A stair trolley's wheels sit in threes between two carrier halves, which meet at a seam and tumble together about a 10 mm axle. This is the outer half. Measure from the seam and the axle.

- Three wheels, 114 mm in diameter, are centred 100 mm out, 120° apart. Their naves reach 15.1 mm from the seam. They turn on 7.8 mm steel pins that pass through both halves; the pin heads bear on this half's outer face, 24.5 mm from the seam.
- A washer of 20 mm diameter runs on that face round the axle.
- A cap of 54 mm diameter snaps onto the face. It has three claws, 8 mm wide and 1.3 mm thick, with their outer sides at 27 mm radius, each 30° round from an arm. Their barbs catch 9 mm behind the face.

On stairs a cluster takes 415 N, at times on one wheel. Wet, gritty use; 100,000 a year.

At this volume a moulding that opens straight, without slides, is the cheapest way to get three stiff arms. I use PP-GF30 for the shock load.

The half is a shell with 2.5 mm walls, open toward the seam. Its arms are 9 mm deep and start 15.5 mm from the seam, which leaves 0.4 mm beside each wheel's nave. They widen toward the middle at 9.5° a side and blend into it with 12 mm radii, since the bending is greatest there.

In the middle a hexagonal drum runs down to the seam and meets the other half. Its flats face the wheels, about 5 mm clear of the tyres. Bosses with 3 mm walls carry the axle and the pins, tied in by 1.6 mm ribs. The axle's bore is 10.3 mm, so that it turns freely.

Three sleeves with walls of 1.8 to 2 mm guide the cap's claws. They end 9 mm behind the face, where the barbs catch.

CAD program (FreeCAD, mm):

```python
"""Outer carrier."""

import FreeCAD as App
import Part
from FreeCAD import Vector
from math import atan2, cos, degrees, hypot, radians, sin, tan

WALL, RIB, ROOT_R = 2.5, 1.6, 0.6
DRAFT, FACE_DRAFT = 0.6, 2
SLOPE = tan(radians(DRAFT))
PLAY = 0.2  # beside and outside the cap's claws
WHEEL_BORE = 8
CARRIER_H = 24.5
ARMS, ARM_L, ARM_TIP_R, ARM_TAPER, ARM_BLEND, ARM_DEPTH = 3, 100, 12, 9.5, 12, 9
ARM_Z = CARRIER_H - ARM_DEPTH
DRUM_R, DRUM_CORNER = 38, 5  # a hexagon, with the radius to its flats
DRUM_STEP, BOSS_WALL = 0.3, 3
CAP_R = 27
CAP_WALL = 2
CLAW_W = 8
CLAW_T = 1.3
CLAW_ANGLE = 30
AXLE_BORE = 10.3


def polar(radius, angle):
    return Vector(radius * cos(radians(angle)), radius * sin(radians(angle)), 0)


def cored_hole(d, x=0, reach=CARRIER_H):
    """A moulded hole along z, narrowest where the mould parts."""
    mouth = d / 2 + reach * SLOPE
    lower = Part.makeCone(mouth, d / 2, reach, Vector(x, 0, ARM_Z - reach))
    upper = Part.makeCone(d / 2, mouth, reach, Vector(x, 0, ARM_Z))
    return lower.fuse(upper)


def around(solid):
    """A copy of the solid for each arm."""
    copies = [
        solid.rotated(Vector(0, 0, 0), Vector(0, 0, 1), i * 360 / ARMS) for i in range(1, ARMS)
    ]
    return solid.multiFuse(copies)


def corner_arc(before, corner, after, radius):
    """The arc that rounds a corner between its two neighbours."""
    a = (before - corner).normalize()
    b = (after - corner).normalize()
    half = a.getAngle(b) / 2
    setback = radius / tan(half)
    middle = corner + (a + b).normalize() * (radius / sin(half) - radius)
    return Part.Arc(corner + a * setback, middle, corner + b * setback)


def joined(arcs):
    """A closed wire of arcs, with a straight line from each to the next."""
    edges = []
    for arc, following in zip(arcs, arcs[1:] + arcs[:1]):
        edges.append(arc.toShape())
        edges.append(Part.LineSegment(arc.EndPoint, following.StartPoint).toShape())
    return Part.Wire(edges)


def star(inset):
    """The carrier's outline: three tapered arms, blended into a flat between each pair."""
    tip_r, flat_r, flat_angle = ARM_TIP_R - inset, DRUM_R - inset, 180 / ARMS
    x, y, _ = polar(tip_r, 90 - ARM_TAPER)
    tip, tip_angle = hypot(ARM_L + x, y), degrees(atan2(y, ARM_L + x))
    # Where an arm's flank meets the flat
    flank_r = ARM_L * sin(radians(ARM_TAPER)) + tip_r
    half_flat = (flat_r * cos(radians(90 - ARM_TAPER - flat_angle)) - flank_r) / cos(
        radians(ARM_TAPER + flat_angle)
    )
    root = hypot(flat_r, half_flat)
    root_angle = flat_angle - degrees(atan2(half_flat, flat_r))

    arcs = []
    for i in range(ARMS):
        a = i * 360 / ARMS
        last_root = polar(root, a - 360 / ARMS + root_angle)
        next_root = polar(root, a + 360 / ARMS - root_angle)
        tip_start, tip_end = polar(tip, a - tip_angle), polar(tip, a + tip_angle)
        arcs += [
            corner_arc(last_root, polar(root, a - root_angle), tip_start, ARM_BLEND + inset),
            Part.Arc(tip_start, polar(ARM_L + tip_r, a), tip_end),
            corner_arc(tip_end, polar(root, a + root_angle), next_root, ARM_BLEND + inset),
        ]
    return joined(arcs)


def drum(inset):
    radius = (DRUM_R - inset) / cos(radians(90 / ARMS))
    corners = [polar(radius, 90 + i * 180 / ARMS) for i in range(2 * ARMS)]
    return joined([
        corner_arc(corners[i - 1], corners[i], corners[(i + 1) % len(corners)], DRUM_CORNER - inset)
        for i in range(len(corners))
    ])


def drafted(outline, inset, z, height, draft):
    """A solid that starts at z and narrows over its height, downwards if that is negative."""
    end_inset = inset + abs(height) * tan(radians(draft))
    start = outline(inset).translated(Vector(0, 0, z))
    end = outline(end_inset).translated(Vector(0, 0, z + height))
    return Part.makeLoft([start, end], True, True)


def block(x, length, width, top, depth):
    """A drafted block, centred on x and hanging from its top."""

    def outline(inset):
        l, w = length / 2 - inset, width / 2 - inset
        return Part.makePolygon([
            Vector(x - l, -w, 0),
            Vector(x + l, -w, 0),
            Vector(x + l, w, 0),
            Vector(x - l, w, 0),
            Vector(x - l, -w, 0),
        ])

    return drafted(outline, 0, top, -depth, DRAFT)


def boss(x, radius, top, depth):
    """A drafted round boss, hanging from its top."""
    return Part.makeCone(radius - depth * SLOPE, radius, depth, Vector(x, 0, top - depth))


def round_top(solid, radius):
    top = max(v.Z for v in solid.Vertexes)
    return solid.makeFillet(radius, [e for e in solid.Edges if e.CenterOfMass.z > top - 0.01])


def carrier_half():
    roof = CARRIER_H - WALL
    hollow = round_top(drafted(star, WALL, ARM_Z, ARM_DEPTH - WALL, FACE_DRAFT), ROOT_R)
    half = (
        round_top(drafted(star, 0, ARM_Z, ARM_DEPTH, FACE_DRAFT), WALL)
        .cut(hollow)
        .fuse(drafted(drum, DRUM_STEP, roof, -roof, DRAFT))
        .cut(drafted(drum, DRUM_STEP + WALL, 0, roof, DRAFT))
        .removeSplitter()
    )
    # Bosses and ribs
    axle_boss = boss(0, AXLE_BORE / 2 + BOSS_WALL, roof, roof)
    drum_rib = block(0, 2 * DRUM_R - WALL, RIB, roof, roof)
    pin_boss = boss(ARM_L, WHEEL_BORE / 2 + BOSS_WALL, roof, ARM_DEPTH - WALL)
    rib_l = ARM_L - DRUM_R + WALL
    arm_rib = block(ARM_L - rib_l / 2, rib_l, RIB, roof, ARM_DEPTH - WALL)
    return (
        half.fuse(axle_boss.fuse(around(drum_rib)))
        .fuse(around(pin_boss.fuse(arm_rib)))
        .cut(cored_hole(AXLE_BORE))
        .cut(around(cored_hole(WHEEL_BORE, ARM_L)))
    )


# Sleeves for the cap's claws
sleeve = block(
    CAP_R - CLAW_T,
    2 * (CLAW_T + CAP_WALL),
    CLAW_W + 2 * CAP_WALL,
    CARRIER_H - WALL,
    ARM_DEPTH - WALL,
)
slot = block(CAP_R, 4 * CLAW_T, CLAW_W + 2 * PLAY, CARRIER_H, ARM_DEPTH).common(
    boss(0, CAP_R + PLAY, CARRIER_H, ARM_DEPTH)
)
sleeves = around(sleeve.rotated(Vector(0, 0, 0), Vector(0, 0, 1), CLAW_ANGLE))
slots = around(slot.rotated(Vector(0, 0, 0), Vector(0, 0, 1), CLAW_ANGLE))

result = carrier_half().fuse(sleeves).cut(slots).removeSplitter()
Part.show(result)
```
